In a robot arm, this link carries the elbow drive (J4) beside the roll joint (J3) that turns it. Datum: the point on J3's axis, z, level with J4. J4's axis runs along y at x = 52.5.

- J3's output flange: Ø64.98, 8 mm thick, top face at z = -105, with twelve radial M3 threads 4.4 mm below it at 22° pitch centred on -x, and a Ø4 key pin in their middle.
- J4's drive enters from -y: Ø78 flange seating at y = -42, twelve M3 screws on Ø72, one Ø3 pin midway between two of them at 37° from +z toward +x, body Ø66, cables reaching y = 33.
- J4's cover band, Ø84, starts at y = -48 and runs outward.
- J3's cover band, Ø84 outside and Ø80.2 inside, runs down from z = -105.3 and hides the joint's screws; its Ø65 clamping rib starts at z = -114.4.
- The harness runs inside from J3 to J4.
- Brakes can load it with 75 N m about either axis.
- Indoor use beside people; 800 needed a year.

The axes are square to each other and 52.5 mm apart, so the link is a tube that bends and leans over at once. I cast it hollow in A356 in sand, since no cutter could clear the inside, and machine the collar and the seat.

The walls are 3.6 mm and the tube is about Ø84, in line with the band. The collar bore is 65.02 mm and stops on a ledge, which sets the height on J3.

J4's flange seats 6 mm inside the mouth, because the band starts only at y = -48. A skirt with a 78.6 mm bore surrounds the flange there; its wall is 2.7 mm.

Toward J3 the wall curves away from the seat ring and would leave it unsupported on that side. An internal gusset, 15 mm at 45°, fills the gap and carries the drive's torque into the wall. Its slope is part of the core, so it needs no machining.

The part in build123d (millimetres):

```python
"""Offset link."""

import math
from dataclasses import dataclass
from functools import cache
from build123d import *

SHOULDER_HEIGHT = 267
UPPER_ARM, ELBOW_OFFSET = 293, 52.5
FOREARM, FOREARM_OFFSET = 342.5, 77.5
WRIST_OFFSET, FLANGE_DROP = 76, 97
J1_AT, J2_AT, J3_AT, J4_AT, J5_AT, J6_AT, HEAD_LENGTH = 154, 66, 188, 66, 173.5, 6, 28
COLLAR, SHOULDER = 9, 3.5  # the moved link's collar, and the ledge that the output flange stops on
COLLAR_PITCH = {12: 22, 8: 35}  # degrees from screw to screw, by their number; the gap that is left spares the driver the link's limb
COLLAR_SCREW_AT = 4.4
COLLAR_SINK = 6.8
SINK_D = 7.1
COLLAR_PIN = (4, 10)
COLLAR_PIN_ANGLE = 180
COLLAR_SLOT_AT = 2
CUP_AT = 14.5
SEAT = 24
RIM = 10
GEAR_SCREW, GEAR_THREAD = 30, 6
FRONT_WALL = 6.5
END_TURNS = 3.5
REAR_PLATE = 5.5
REAR_HUB = 2
BEARING_AT = 4
RETAINING_RING = 0.5
OUTER_LAND = 23.5
BEARING_SHIM = (OUTER_LAND, 25.9, 0.4)  # a shim inside the drive: bore, outside, thickness
BRAKE_LENGTH = 10
POST = 5
BAND_WALL = 1.9
BAND_PLAY = 0.2
FIT = 0.02


@dataclass(frozen=True)
class Size:
    """One of the three joint modules, named for its strain wave gear."""
    gear: int
    skin: float  # outside of links and band
    body: float  # gear and motor housing
    cup_length: float
    race: float  # inner ring of the crossed roller bearing
    out_pcd: float
    out_screws: int
    out_screw: int  # their thread
    mount_screws: int
    screws: int  # through the circular spline, and as many round the collar
    stator: float
    stack: float
    rotor: float
    rotor_bore: float
    brake: float
    rated: float
    peak: float

    nose = property(lambda s: s.body - 1)
    mount_pcd = property(lambda s: s.body + 6)
    flange = property(lambda s: s.body + 12)
    spigot = property(lambda s: s.skin - 2 * (BAND_WALL + BAND_PLAY))
    collar = property(lambda s: s.skin - 6)
    hub = property(lambda s: s.race - 5)
    cup = property(lambda s: round(s.gear * 2.54))
    gear_pcd = property(lambda s: s.stator - 5)
    pilot = property(lambda s: s.cup + 3)
    plate = property(lambda s: s.stator + 1.5)
    mouth = property(lambda s: CUP_AT + s.cup_length)
    gear_end = property(lambda s: s.mouth - 1.5)
    front_bearing_at = property(lambda s: s.gear_end + BEARING_AT)
    groove_at = property(lambda s: s.front_bearing_at - BEARING_SHIM[2] - RETAINING_RING)  # front flank of a retaining ring's groove inside the drive
    stator_at = property(lambda s: s.gear_end + FRONT_WALL + 0.5 + END_TURNS)
    plate_at = property(lambda s: s.stator_at + s.stack + END_TURNS + 0.5)
    brake_at = property(lambda s: s.plate_at + REAR_PLATE)
    board_at = property(lambda s: s.brake_at + BRAKE_LENGTH + POST)
    gear_screw_at = property(lambda s: s.gear_end + GEAR_THREAD - GEAR_SCREW)
    shaft_front = property(lambda s: s.mouth - (s.gear + 4) / 3)
    shaft_rear = property(lambda s: s.brake_at + BRAKE_LENGTH + 0.8)
    rear_bearing_at = property(lambda s: s.plate_at - REAR_HUB)
    cooled = property(lambda s: s.gear > 14)  # whether the drive has a heat spreader; the smallest has none


LARGE = Size(20, 92, 75, 29, 52, 38, 8, 6, 16, 12, 68, 16, 42, 30, 64, 64, 107)
MEDIUM = Size(17, 84, 66, 26.5, 44, 31, 8, 5, 12, 12, 60, 14, 36, 26, 58, 42, 70)
SMALL = Size(14, 75, 56, 23.5, 35, 24, 6, 4, 8, 8, 50, 8, 30, 22, 50, 10, 36)
SIZES = (LARGE, LARGE, MEDIUM, MEDIUM, MEDIUM, SMALL, SMALL)
BANDS = (37, 37, 39, 18, 39, 16, 36)
CLEAR = {2.5: 2.9, 3: 3.4, 4: 4.5, 5: 5.5, 6: 6.6}
PITCH = {2.5: 0.45, 3: 0.5, 4: 0.7, 5: 0.8, 6: 1}
LEAD_IN = 0.5
WALL = 3.6  # cast wall
LIMB, LIMB_END = (2.5, 3.5, 0.35), (2.5, 3.5, 0.35, 2.3)
SHOULDER_ROWS = (
    (-46, -113, 46, -113, 46), (-46, -103, 46, -103, 46), (-46, -86, 46, -84, 46), (-47, -66, 34, -67, 45),
    (-48, -36, 23, -56, 45), (-49, -2, 20, -50, 46, 2.3, 2, 0.5), (-49, 47, 21, -46, 46.5, 2.5, 2, 0.5),
    (-2, 47, 24, -46, 46.5), (20, 46, 27, -46, 46), (29, 46, 29, -46, 46))
UPPER_ARM_ROWS = (
    (66, -46, 66, 46, 46), (70, -46, 67, 46, 46), (80, -49, 68, 46, 47), (106, -50, 69, 47, 47, *LIMB_END),
    (106, -10, 69, 50, 47, *LIMB), (105, 50, 69, 54, 46, *LIMB), (103, 104, 69, 58, 44, *LIMB),
    (101, 145, 68, 61, 44, *LIMB_END), (70, 145, 56, 61, 43), (56, 141, 30, 61, 43), (48, 139, 4, 61, 43),
    (43, 140, -42, 61, 42), (42, 144, -43, 110, 42), (42, 147, -42, 139, 42), (42, 149, -42, 149, 42))
OFFSET_LEAN = 52
SEAT_GUSSET = 15  # at 45 degrees, inside: it ties J4's seat to the wall where that curves away toward J3
OFFSET_BEND_ROWS = ((42, -105, -42, -105, 42), (42, -101, -42, -101, 42), (43, -90, -43, -94, 43), (43, -54, -42, -80, 43), (29, -6, -42, -58, 43))
OFFSET_KNEE_ROWS = (
    (43, -14, -42.5, -48, 44), (43, 12, -42.5, -45, 44, 2.2, 2, 0.5), (43, 43.5, -43, -43.5, 43.5, 2.3, 2, 0.5),
    (0, 43.4, -44.5, -42.5, 43.2), (-30, 42.4, -46.5, -42, 42.3), (-48, 42, -48, -42, 42))
ELBOW_LEAN = 140
ELBOW_LIMB_ROWS = (
    (-66, -42, -66, 42, 42), (-69, -42, -67, 42, 42), (-76, -43, -68, 42, 43), (-101, -43, -69, 43, 43, *LIMB_END),
    (-101, -4, -69, 50, 43, *LIMB), (-101, 60, -69, 62, 43, *LIMB), (-100, 118, -69, 73, 43, *LIMB),
    (-99, 162, -68, 79, 43, *LIMB_END), (-62, 163, -58, 80, 42))
ELBOW_BARREL_ROWS = (
    (-32, -50, -51, -131, 42), (-4, -50, -45, -131, 42), (42, -50, -42, -132, 42), (43, -99, -42, -133, 42),
    (42, -126, -42, -134, 42), (42, -134.5, -42, -134.5, 42))
FOREARM_ROWS = (
    (-42, 169, 42, 169, 42), (-42, 161, 42, 161, 42), (-42, 150, 42, 146, 42), (-44, 140, 41, 126, 41),
    (-55, 126, 10, 122, 38), (-69, 107, -22, 115, 35), (-80, 80, -42, 94, 34), (-86, 46, -45, 60, 35, 2.3, 2.3, 0.5),
    (-88, -2, -44, 42, 37, 2.6, 2, 0.5), (-88, -38, -42, 38, 38, 2.8, 2, 0.5), (-54, -38, -33, 38, 38),
    (-21, -37.5, -19, 37.5, 37.5), (-10, -37.5, -10, 37.5, 37.5))
AROUND = 36
X, Y, Z = Vector(1, 0, 0), Vector(0, 1, 0), Vector(0, 0, 1)
ELBOW_LIMB = Vector(math.sin(math.radians(ELBOW_LEAN)), 0, math.cos(math.radians(ELBOW_LEAN)))
OFFSET_LIMB = Vector(math.sin(math.radians(OFFSET_LEAN)), 0, math.cos(math.radians(OFFSET_LEAN)))
SEATS = (
    Plane((0, 0, J1_AT), X, Z), Plane((0, J2_AT, 0), Z, Y), Plane((0, 0, J3_AT), -Y, Z), Plane((ELBOW_OFFSET, -J4_AT, 0), OFFSET_LIMB, -Y),
    Plane((FOREARM_OFFSET, 0, -J5_AT), Y, -Z), Plane((0, J6_AT, 0), -Z, Y), Plane((WRIST_OFFSET, 0, HEAD_LENGTH - FLANGE_DROP), X, -Z))
COLLARS = (
    Plane((0, 0, J1_AT - SHOULDER_HEIGHT), X, Z), Plane((0, J2_AT, 0), Z, Y), Plane((0, 0, J3_AT - UPPER_ARM), X, Z), Plane((0, -J4_AT, 0), ELBOW_LIMB, -Y),
    Plane((0, 0, FOREARM - J5_AT), X, -Z), Plane((0, J6_AT, 0), X, Y), Plane((0, 0, HEAD_LENGTH), Y, -Z))
LINKS = ("Base", "Shoulder", "Upper arm", "Offset link", "Elbow", "Forearm", "Wrist", "Tool head")
MOUNT_DEPTH, PIN_D, PIN_DEPTH = 8, 3, 5


def outline(points, plane=Plane.XZ):
    """A closed outline through points; a third number rounds that corner."""
    with BuildSketch() as sketch:
        with BuildLine():
            Polyline(*[p[:2] for p in points], close=True)
        make_face()
        for x, y, radius in (p for p in points if len(p) > 2):
            fillet(sketch.vertices().sort_by_distance((x, y))[0], radius)
    return plane * sketch.sketch


def section(points):
    """Half section of a round piece, from (diameter, z) pairs."""
    return outline([(p[0] / 2, *p[1:]) for p in points])


def sleeve(bore, d, z0, z1):
    return section([(bore, z0), (d, z0), (d, z1), (bore, z1)])


def polar(radius, angle, z=0):
    return Vector(radius * math.cos(math.radians(angle)), radius * math.sin(math.radians(angle)), z)


def spaced(count, start=0):
    return [start + 360 * k / count for k in range(count)]


def circle_of(pcd, angles, z, up=1):
    """Places on a bolt circle, their z along the axis."""
    return [Plane(polar(pcd / 2, a, z), z_dir=(0, 0, up)).location for a in angles]


def radial(radius, angles, z):
    """Places round a rim, their z pointing out."""
    return [Plane(polar(radius, a, z), x_dir=(0, 0, 1), z_dir=polar(1, a)).location for a in angles]


def core_d(d):
    return round(d - PITCH[d], 2)


@cache
def tapped(d, depth):
    """A blind tapped hole down from z = 0: thread, three pitches of tap drill, and its point."""
    core, end = core_d(d), depth + 3 * PITCH[d]
    with BuildPart() as hole:
        revolve(section([(0, 0.1), (d, 0.1), (d, -depth), (core, -depth), (core, -end), (0, -end - 0.3 * core)]), Axis.Z)
    return hole.part


@cache
def drilled(d, depth, head=0, above=0.1):
    """A hole down from z = 0; with head, a counterbore of that diameter stands above it."""
    with BuildPart() as hole:
        top = [(0, above), (head, above), (head, 0), (d, 0)] if head else [(0, above), (d, above)]
        revolve(section([*top, (d, -depth), (0, -depth)]), Axis.Z)
    return hole.part


@cache
def sunk(depth, sink=SINK_D, d=3):
    """The hole of a countersunk screw, down from z = 0."""
    with BuildPart() as hole:
        revolve(section([(0, 0.05), (sink + 0.1, 0.05), (CLEAR[d], (CLEAR[d] - sink) / 2), (CLEAR[d], -depth), (0, -depth)]), Axis.Z)
    return hole.part


def pin_place(pcd, angle, z):
    """A place on a bolt circle, its x pointing out."""
    return Rot(0, 0, angle) * Pos(pcd / 2, 0, z)


def ring(row, side=Plane.YZ, twist=0):
    """The points of one section of a link, from its row in the side view."""
    out_u, out_v, in_u, in_v, half, out_n, in_n, widest, end_n = (*row, *(2, 2, 0.5, 2)[len(row) - 5:])
    mid_u, mid_v, points = in_u + (out_u - in_u) * widest, (out_v + in_v) / 2, []
    for angle in spaced(AROUND, twist):
        across, along = math.sin(math.radians(angle)), math.cos(math.radians(angle))
        u, v, n, m = (out_u, out_v, out_n, end_n) if along > 0 else (in_u, in_v, in_n, 2)
        full = lambda power: (1 - abs(across) ** power) ** (1 / power)
        points.append(side.from_local_coords((mid_u + (u - mid_u) * full(n), mid_v + (v - mid_v) * full(m), half * across)))
    return points


def leaning(angle, x=0):
    """The side view that holds y and a direction leaning from z toward x."""
    return Plane((x, 0, 0), x_dir=(0, 1, 0), z_dir=(math.cos(math.radians(angle)), 0, -math.sin(math.radians(angle))))


def faired(rings, steps=4):
    """Sections at even steps on the smooth surface that the rings span, from the first to the last."""
    rings = [[2 * a - b for a, b in zip(*rings[:2])], *rings, [2 * a - b for a, b in zip(rings[-1], rings[-2])]]
    out = []
    for i in range((len(rings) - 3) * steps + 1):
        k = min(i // steps, len(rings) - 4)
        t = i / steps - k
        w = ((1 - t) ** 3 / 6, (3 * t**3 - 6 * t**2 + 4) / 6, (-3 * t**3 + 3 * t**2 + 3 * t + 1) / 6, t**3 / 6)
        out.append([a * w[0] + b * w[1] + c * w[2] + d * w[3] for a, b, c, d in zip(*rings[k:k + 4])])
    return out


def inset(sections, wall, past=1):
    """The same sections one wall further in; the two ends run past the mouths."""
    middle = lambda s: sum(s, Vector()) / len(s)
    out, last = [], len(sections) - 1
    for i, points in enumerate(sections):
        if i in (0, last):
            way = (middle(points) - middle(sections[1 if i == 0 else -2]))
            normal = (points[0] - middle(points)).cross(points[1] - middle(points)).normalized()
            out.append([p + (middle(points) - p).normalized() * wall + normal * math.copysign(past, normal.dot(way)) for p in points])
            continue
        normals = [(points[(k + 1) % AROUND] - points[k - 1]).cross(sections[i + 1][k] - sections[i - 1][k]).normalized() for k in range(AROUND)]
        inward = math.copysign(wall, normals[0].dot(middle(points) - points[0]))
        out.append([p + n * inward for p, n in zip(points, normals)])
    return out


def lofted(sections):
    """The solid whose one smooth face runs through the sections, with flat ends."""
    closer = lambda s: [p for k in range(len(s)) for p in (s[k], ((s[k] + s[k + 1 - len(s)]) * 9 - s[k - 1] - s[k + 2 - len(s)]) / 16)]
    face = Face.make_surface_from_array_of_points([[*closer(closer(s)), s[0]] for s in sections], tol=0.03, min_deg=3)
    return Solid(Shell([face, *(Face(Wire([e])) for e in face.edges() if e.is_closed)]))


LINK_RINGS = {
    "Shoulder": lambda: [ring(r) for r in SHOULDER_ROWS],
    "Upper arm": lambda: [ring(r) for r in UPPER_ARM_ROWS],
    "Offset link": lambda: [ring(r, Plane((0, 0, 0), x_dir=(-1, 0, 0), z_dir=(0, 1, 0))) for r in OFFSET_BEND_ROWS]
    + [ring(r, leaning(OFFSET_LEAN, ELBOW_OFFSET), 270) for r in OFFSET_KNEE_ROWS],
    "Elbow": lambda: [ring(r, leaning(ELBOW_LEAN)) for r in ELBOW_LIMB_ROWS] + [ring(r, leaning(0, FOREARM_OFFSET), ELBOW_LEAN) for r in ELBOW_BARREL_ROWS],
    "Forearm": lambda: [ring(r) for r in FOREARM_ROWS],
}


@cache
def skin(link, wall=0):
    """A link's outer body or, with wall, the room inside it."""
    sections = faired(LINK_RINGS[link]())
    return lofted(inset(sections, wall) if wall else sections)


def collar_section(s, stock=0):
    """The ring that slides over a module's output flange; with stock, as it is cast."""
    ledge, wall = s.nose - 6, s.skin - 3
    if stock:
        return section([(ledge - 2 * stock, -COLLAR), (wall, -COLLAR), (wall, 2 * SHOULDER), (ledge - 2 * stock, SHOULDER - 0.5, 1.5)])
    bore = s.nose + FIT
    return section([(bore + 2 * LEAD_IN, -COLLAR), (s.collar, -COLLAR), (s.collar, 0.5), (wall, 0.5), (wall, 2 * SHOULDER),
                    (ledge, SHOULDER - 0.2), (ledge, 0), (bore, 0), (bore, LEAD_IN - COLLAR)])


def seat_section(s, band, stock=0):
    """The tapped rim that a module is screwed to; with stock, as it is cast."""
    wall, end, bore = s.skin - 3, -max(band, SEAT + RIM) - 6, s.body + FIT
    lip = [(wall, end), (wall - 6, end)]
    if stock:
        top = stock - min(band, SEAT)
        return section([(bore - 2 * stock, top), (wall, top), *lip, (bore, -SEAT - RIM), (bore - 2 * stock, stock - SEAT - RIM)])
    outside = [(s.spigot, -SEAT), (s.spigot, -band - 0.5), (wall, -band - 0.5)] if band > SEAT else [(wall, -SEAT)]
    return section([(bore + 2 * LEAD_IN, -SEAT), *outside, *lip, (bore, -SEAT - RIM), (bore, -SEAT - LEAD_IN)])


def collar_screws(s, d=None):
    angles = [COLLAR_PIN_ANGLE + (k - (s.screws - 1) / 2) * COLLAR_PITCH[s.screws] for k in range(s.screws)]
    return radial((d or s.collar) / 2, angles, -COLLAR_SCREW_AT)


def collar_pin(s):
    return radial(s.nose / 2, [COLLAR_PIN_ANGLE], -COLLAR_SCREW_AT)[0]


def collar_slot(s):
    d = COLLAR_PIN[0]
    with BuildPart() as slot:
        with Locations(collar_pin(s) * Pos(COLLAR_SCREW_AT - COLLAR_SLOT_AT, 0, -1)):
            Box(COLLAR, d + FIT, (s.skin - s.nose) / 2 + 1, align=(Align.MAX, Align.CENTER, Align.MIN))
    return slot.part


def mount_screws(s, z=-SEAT):
    return circle_of(s.mount_pcd, spaced(s.mount_screws), z)


def mount_pin(s, z=-SEAT):
    return pin_place(s.mount_pcd, 180 / s.mount_screws, z)


def ring_on(plane, profile):
    with BuildPart() as turned:
        revolve(profile, Axis.Z)
    return plane.location * turned.part


def collar_holes(joint):
    s, place = SIZES[joint], COLLARS[joint].location
    return [*(place * at * sunk(8, COLLAR_SINK) for at in collar_screws(s)), place * collar_slot(s)]


def seat_holes(joint):
    s, place, band = SIZES[joint], SEATS[joint].location, BANDS[joint]
    skirt = [ring_on(SEATS[joint], sleeve(s.body + 2, s.flange + 0.6, -SEAT, 1 - band))] * (band < SEAT)
    return [*skirt, *(place * at * tapped(3, MOUNT_DEPTH) for at in mount_screws(s)), place * mount_pin(s) * drilled(PIN_D, PIN_DEPTH)]


def link_room(name):
    """The hollow of a link, as its core leaves it."""
    if name != "Offset link":
        return skin(name, WALL)
    d, top = MEDIUM.flange, -BANDS[3]
    with BuildPart() as room:
        add(skin(name, WALL))
        add(ring_on(SEATS[3], section([(d, top), (d + 2 * SEAT_GUSSET, top), (d, top - SEAT_GUSSET)])), mode=Mode.SUBTRACT)
    return room.part


name = "Offset link"

joint = LINKS.index(name)
with BuildPart() as link:
    add(skin(name))
    add(link_room(name), mode=Mode.SUBTRACT)
    add(ring_on(COLLARS[joint - 1], collar_section(SIZES[joint - 1])))
    add(ring_on(SEATS[joint], seat_section(SIZES[joint], BANDS[joint])))
    add(collar_holes(joint - 1) + seat_holes(joint), mode=Mode.SUBTRACT)

result = link.part
```
